In our robot gripper a gear motor turns a worm. Design the block that holds both in line inside the gripper's body, 600 a year.

Zero is the motor's front face, plus toward the worm. The motor is 22 mm across, with a pilot 12 across and 2 high, and four M2.5 threads, 4 deep, on a 17 mm circle. The worm's ball bearing is 12 × 24 × 6. A set screw at 8.4 clamps the worm on the motor's shaft and must be reachable from the side once motor and worm are in the block, before it goes into the body.

The body is split in two halves that close round the block. Their pocket is 18.1 long and 29.1 square, with 2.3 mm radii on the four edges that run across the split. Its front wall has a 20 mm hole. Gripping pulls the worm forward with 380 N; opening pushes it back. Motor torque is 0.6 N m, and 0.75 N m at its peak.

Alignment is the point, so the motor's pilot seat and the bearing seat are bored in one block of 6061-T6, milled to 29 × 29 × 17.7 mm. With the bearing in, it drops into the pocket with 0.1 mm of play, and 2 mm chamfers clear the pocket's rounded edges as long as it stands in the middle of that play.

A 3 mm wall at the rear centres the motor's pilot at 12.03 and takes two M2.5 screws. Two are enough: the peak of 0.75 N m puts 44 N on each. The bearing seat is at the front, 23.99 mm for a light press, with 2.5 mm of wall outside it, which the chamfers thin to 0.2 mm at the front edge on two sides.

The bearing stands 0.3 mm proud of the front face. When the gripper closes, its outer ring leans on the pocket's wall round the 20 mm hole, so that the press fit need not hold 380 N. A flush ring would not surely do so: the chamfers meet the pocket's radii up to 0.02 mm before the front face meets the wall, and the ring may be 0.12 mm narrower than 6. So the front face lies at 17.7 mm, with the step at 12 ± 0.05, which keeps the ring inside the 18.1 mm pocket, and the seat 5.7 ± 0.05 mm deep; the ring then stands at least 0.13 mm proud and meets the wall first, even where a chamfer is cut 0.2 mm small and meets its radius 0.06 mm before the front face would meet the wall. When it opens, the ring rests on the step down to the 22 mm bore. A 4 mm side hole at 8.4 lets the key reach the set screw.

The model, in CadQuery:

```python
"""Motor mount. Holds the gear motor and the worm's bearing in line."""

import cadquery as cq

CLEAR = {2: 2.4, 2.5: 2.9, 3: 3.4, 6: 6.6}
SLIP = 0.03
BEARING_GRIP = 0.01
EDGE = 0.3
BEARING_6901 = (12, 24, 6)
MOUNT_X = 14
MOUNT_L = 17.7
RING_PROUD = 0.3  # the bearing's outer ring meets the pocket's front wall before the block does
MOUNT_W = 29
MOUNT_CHAMFER = 2
MOUNT_WALL = 3
MOTOR_D = 22
MOTOR_PILOT_D = 12
MOTOR_PCD = 17
WORM_SCREW_X = 22.4

MOUNT_BEARING, MOUNT_SEAT_D = MOUNT_L + RING_PROUD - BEARING_6901[2], BEARING_6901[1] - BEARING_GRIP
MOUNT_BORE = [
    (0, -1),
    (MOTOR_PILOT_D + SLIP, -1),
    (MOTOR_PILOT_D + SLIP, MOUNT_WALL),
    (MOTOR_D, MOUNT_WALL),
    (MOTOR_D, MOUNT_BEARING),
    (MOUNT_SEAT_D, MOUNT_BEARING),
    (MOUNT_SEAT_D, MOUNT_L - EDGE),
    (MOUNT_SEAT_D + 2 * EDGE, MOUNT_L),
    (0, MOUNT_L),
]

bore = (
    cq.Workplane("XZ")
    .polyline([(d / 2, z) for d, z in MOUNT_BORE])
    .close()
    .revolve(360, (0, 0, 0), (0, 1, 0))
)

motor_screws = (
    cq.Workplane("XY")
    .polarArray(MOTOR_PCD / 2, 0, 360, 2)
    .circle(CLEAR[2.5] / 2)
    .extrude(MOUNT_WALL + 0.5)
)

side_hole = (
    cq.Workplane("XZ", origin=(0, MOUNT_W / 2, WORM_SCREW_X - MOUNT_X))
    .circle(4 / 2)
    .extrude(4)
)

mount = (
    cq.Workplane("XY")
    .box(MOUNT_W, MOUNT_W, MOUNT_L, centered=(True, True, False))
    .edges("|Y")
    .chamfer(MOUNT_CHAMFER)
    .cut(bore)
    .cut(motor_screws)
    .cut(side_hole)
)

result = mount
```
